- One of two equal gears that keep a blower's rotors in step, turning opposite ways at up to 3,000 rpm. This one is right-handed if the teeth are helical.
- Shaft centres: 152 mm.
- Torque: 363 N m at worst, pulsing, day and night, in splashed oil.
- The rotors' lobes clear each other by 0.40 mm. Play between the teeth, measured at the 76 mm pitch radius, closes that gap by its own amount at most. The teeth must meet before the lobes can.
- The gear sits on a bought taper locking assembly, 90 mm outside and 39 mm long, whose 99 mm flange bears on the outer face. This lets the fitter set the timing.
- On the inner face it rests against a 104 mm spacer.
- The shaft's bearing can take 1.5 kN of thrust from the teeth.
- 300 a year.

The tooth force is 363 N m / 76 mm = 4.8 kN, pulsing without a break, so the teeth need a hard skin on a tough core. I use 16MnCr5, turned, hobbed and case hardened. The bore is ground to 90 mm after hardening, because the locking assembly grips it. The flanks stay as hobbed, which saves tooth grinding but makes more noise.

Straight teeth of module 4 would fit the centres with 38 teeth. I take 37 and a helix of 13.2°, which fills the same 152 mm. Over the 45 mm face the helix advances 0.8 of a tooth pitch, so the load passes gradually from tooth to tooth. The thrust is 4.8 × tan 13.2° = 1.1 kN, within the limit.

The 45 mm width also holds the whole locking assembly. Each gear's teeth are thinned by 0.14 mm, which makes 0.28 mm of backlash for the pair, well inside the 0.40 mm.

CAD program (CadQuery, mm):

```python
"""Driving gear."""

import math
import cadquery as cq

CENTRES = 152
HALF = CENTRES / 2
GEAR_W = 45
LOCK_D = 90
MODULE, TEETH, BACKLASH = 4, 37, 0.28  # clamps and heat take up half of the backlash; the flanks are hobbed and hardened but not ground
HELIX = math.degrees(math.acos(MODULE * TEETH / CENTRES))
TWIST = math.degrees(GEAR_W * math.tan(math.radians(HELIX)) / HALF)
hand = 1

pressure = math.atan(math.tan(math.radians(20)) / math.cos(math.radians(HELIX)))
base, root, tip = HALF * math.cos(pressure), HALF - 1.25 * MODULE, HALF + MODULE


def polar(r, angle):
    return (r * math.cos(angle), r * math.sin(angle))


def flank(r, side, turn=0):
    roll = math.acos(base / r)
    half = math.pi / (2 * TEETH) - BACKLASH / 2 / CENTRES + math.tan(pressure) - pressure - math.tan(roll) + roll
    return polar(r, turn + side * half)


radii = [base + 0.1 + (tip - base - 0.1) * k / 4 for k in range(5)]
step = 2 * math.pi / TEETH

outline = cq.Workplane("XY").moveTo(*flank(radii[0], -1))
for k in range(TEETH):
    turn = k * step
    outline = (
        outline
        .spline([flank(r, -1, turn) for r in radii[1:]], includeCurrent=True)
        .threePointArc(polar(tip, turn), flank(tip, 1, turn))
        .spline([flank(r, 1, turn) for r in radii[-2::-1]], includeCurrent=True)
        .threePointArc(polar(root, turn + step / 2), flank(radii[0], -1, turn + step))
    )

wheel = (
    outline.close()
    .twistExtrude(GEAR_W, hand * TWIST)
    .faces(">Z")
    .workplane(origin=(0, 0, GEAR_W))
    .hole(LOCK_D)
)

result = wheel
```
